The electronics of a powered hip sit in a pocket on the inner side of an aluminium arm, next to the wearer. Technicians must reach them without loosening the joint between arm and pelvis frame. Design the closure.

From the hip's axis, along the arm:
- The pocket is open from 45.6 to 106 mm, 38 mm wide, in an arm 48 mm wide. A slot for the leads, 18 mm wide, runs on from it to 141 mm.
- A round drum of 45 mm radius rises 9 mm above the arm's face.
- The pelvis frame's flange covers the arm from 106.5 mm on and stays in place.
- Four M2.5 threads, 6 mm deep, lie at 62 and 98 mm, 21.5 mm to each side.

It sees knocks from hands and clothing only, indoors. The arm has its own vents, so no seal is needed. We build 200 a year.

The lid must lift straight off between two parts that stay put, so it is a flat plate that hooks under neither. One end is an arc of 45.3 mm radius, 0.3 mm clear of the drum. The other ends at 106.1 mm, 0.4 mm short of the flange. That just covers the pocket and leaves a narrow slit, acceptable indoors.

It takes the arm's full 48 mm width. This gives 5 mm of bearing beside the pocket and room for the screws: a button head of 4.7 mm ends 0.15 mm inside the edge. The holes are 2.9 mm.

Only knocks load it, so 1.5 mm of 5052 sheet will do. The arc costs nothing extra on a laser. Tumbling rounds the edges near the wearer, and anodising follows.

CAD program (FreeCAD, mm):

```python
"""Hip lid. x runs along the arm from the hip's axis; z points into the arm, whose face lies at z = 25."""

import math
import FreeCAD as App
import Part
from FreeCAD import Vector

CLEAR = {2: 2.4, 2.5: 2.9, 3: 3.4, 4: 4.5, 5: 5.5, 6: 6.6, 8: 9}
DRUM_R = 45
ARM_W = 48
ARM_IN = 25
LID_T, LID_SCREWS = 1.5, [(x, y) for x in (62, 98) for y in (-21.5, 21.5)]
FLANGE_Y = 106.5

z0 = ARM_IN - LID_T
x1 = FLANGE_Y - 0.4
y1 = ARM_W / 2
drum_r = DRUM_R + 0.3
x0 = math.sqrt(drum_r**2 - y1**2)

# The plan: a rectangle whose near end follows the drum
a, b = Vector(x0, -y1, z0), Vector(x1, -y1, z0)
c, d = Vector(x1, y1, z0), Vector(x0, y1, z0)
plan = Part.Wire([
    Part.LineSegment(a, b).toShape(),
    Part.LineSegment(b, c).toShape(),
    Part.LineSegment(c, d).toShape(),
    Part.Arc(d, Vector(drum_r, 0, z0), a).toShape(),
])
lid = Part.Face(plan).extrude(Vector(0, 0, LID_T))

# Round the upright edges at the flange end
corners = [
    e for e in lid.Edges
    if abs(e.CenterOfMass.x - x1) < 1e-4 and abs(e.CenterOfMass.z - (z0 + LID_T / 2)) < 1e-4
]
lid = lid.makeFillet(1, corners)

# Screw holes
for x, y in LID_SCREWS:
    lid = lid.cut(Part.makeCylinder(CLEAR[2.5] / 2, LID_T + 2, Vector(x, y, z0 - 1)))

result = lid
Part.show(result)
```
